Two clip arms hang on the ends of this bar, each clamped round a 5 mm ball, with 115 mm between the ball centres. It slides and turns in a 5.6 mm hole through a 10 mm hub, has to be threaded through that hole in assembly, and is locked there by a screw tip pressing with about 330 N. At each end, clamp plates reach 5.25 mm from the ball's centre and come within 3.7 mm of each other; the balls slip there at 0.19 to 0.26 N m, and at full slide the work and the arm's weight put 0.12 N m on the bar at the hub. The stand is used indoors among flux, and 60,000 bars are needed a year.

Strength doesn't size this bar: 0.12 N m on a 5.5 mm rod gives 120 / 16.3 = 7 MPa, and at the slip limit the 3 mm necks bear 260 / 2.65 = 98 MPa. The hole and the balls size it. At 5.5 mm the rod has 0.1 mm of play in the hub, and a 5 mm ball can be turned from it and still pass through the hole, so the bar is one piece with nothing to fit afterwards.

I use bright 11SMnPb30 rod, turn each end in a collet and nickel-plate it. The long middle keeps its drawn surface, which is round and smooth enough to slide.

Behind each ball a 3 mm neck fits between the plates with 0.35 mm on each side. It runs to 6 mm from the ball's centre, past the plates' edges, and a short cone brings it back to full diameter at 7 mm. Each ball ends in a flat 1.6 mm across.

The model, in FreeCAD:

```python
"""Crossbar."""

import FreeCAD as App
import Part
from FreeCAD import Vector
from math import acos, cos, sin, sqrt

BALL_D, BALL_FLAT_D, NECK_D, NECK_R = 5, 1.6, 3, 0.5
BAR_D, BAR_L, BAR_NECK_L, BAR_CONE_L = 5.5, 115, 6, 7
BAR_SHANK = [(NECK_D / 2, BAR_NECK_L), (BAR_D / 2, BAR_CONE_L), (BAR_D / 2, BAR_L / 2)]


def ball_arcs(neck_r, flat_d=BALL_FLAT_D):
    """Outline of a ball at the origin, from its flat end up, and of its blend into the neck."""
    r = BALL_D / 2
    cos_slope = (neck_r + NECK_R) / (r + NECK_R)
    slope = acos(cos_slope)
    sin_slope = sin(slope)
    blend_x, blend_z = neck_r + NECK_R, (r + NECK_R) * sin_slope
    flat_edge = Vector(flat_d / 2, 0, -sqrt(r**2 - flat_d**2 / 4))
    ball_end = Vector(r * cos_slope, 0, r * sin_slope)
    blend_mid = Vector(blend_x - NECK_R * cos(slope / 2), 0, blend_z - NECK_R * sin(slope / 2))
    return [
        Part.Arc(flat_edge, Vector(r, 0, 0), ball_end),
        Part.Arc(ball_end, blend_mid, Vector(neck_r, 0, blend_z)),
    ]


def ball_pin(shank, flat_d=BALL_FLAT_D):
    """A ball with a shank along +z, given as (radius, z) from the neck's end on."""
    flat_z = -sqrt(BALL_D**2 - flat_d**2) / 2
    arcs = ball_arcs(shank[0][0], flat_d)
    points = [Vector(x, 0, z) for x, z in [*shank, (0, shank[-1][1]), (0, flat_z)]]
    lines = Part.makePolygon([arcs[-1].EndPoint, *points, arcs[0].StartPoint])
    outline = Part.Wire([arc.toShape() for arc in arcs] + lines.Edges)
    return Part.Face(outline).revolve(Vector(0, 0, 0), Vector(0, 0, 1), 360)


half = ball_pin(BAR_SHANK).translated(Vector(0, 0, -BAR_L / 2))
bar = half.fuse(half.rotated(Vector(0, 0, 0), Vector(1, 0, 0), 180)).removeSplitter()

result = bar
Part.show(result)
```
